- Two of these close the ends of a servo rotor's core, one at each end: 12,000 a year.
- Their main job is to give up metal where the rotor is out of balance; it runs at 3000 rpm.
- Shaft seat: 24.06 h6. At the front end a 27 mm collar backs the plate.
- Core: 40 mm long, with strong magnets round it whose flat undersides lie 21.7 mm and whose crowns lie 24.7 mm from the axis. The plate bears on the core's end, 0.15 mm from the magnets' ends, and must not short their field.
- A glass band is wound under tension over the magnets and both plates, and glued.
- Up to 5 mm of length is free at each end.
- Low inertia is wanted.

A plate so close to the magnets' ends must be non-magnetic, or it would lead flux from pole to pole. It must also be dense, so that small holes correct the balance. Stainless 304 does both, where aluminium would need holes nearly three times as large.

The plate is a plain ring, blanked in a compound die. The bore is then reamed to 24 mm, because a blanked edge is too rough for a press fit on the 24.06 mm shaft.

The outside is 49.4 mm, flush with the magnets' crowns, so the band runs straight from plate to plate and has somewhere to start and end.

A thickness of 3 mm is enough to drill: one 5 mm hole at radius 20, 2.5 mm deep to the tip of a 118° drill, takes out 0.233 g, or about 4.7 g mm. Where that is too little, more holes go beside it. None may go right through: such a hole reaches out to radius 22.5, and the drill would cut into the core's sheets and the magnets behind the plate. More thickness would add inertia at the rotor's largest radius. The ring has no holes as made; each rotor gets its own.

CAD program (CadQuery, mm):

```python
"""Balancing plate."""

import cadquery as cq

BAND_D = 50
BAND_T = 0.3
CORE_BORE = 24
BALANCE_T = 3
bore = CORE_BORE
outside = BAND_D - 2 * BAND_T
length = BALANCE_T

result = (
    cq.Workplane("XY")
    .circle(outside / 2)
    .circle(bore / 2)
    .extrude(length)
)
```
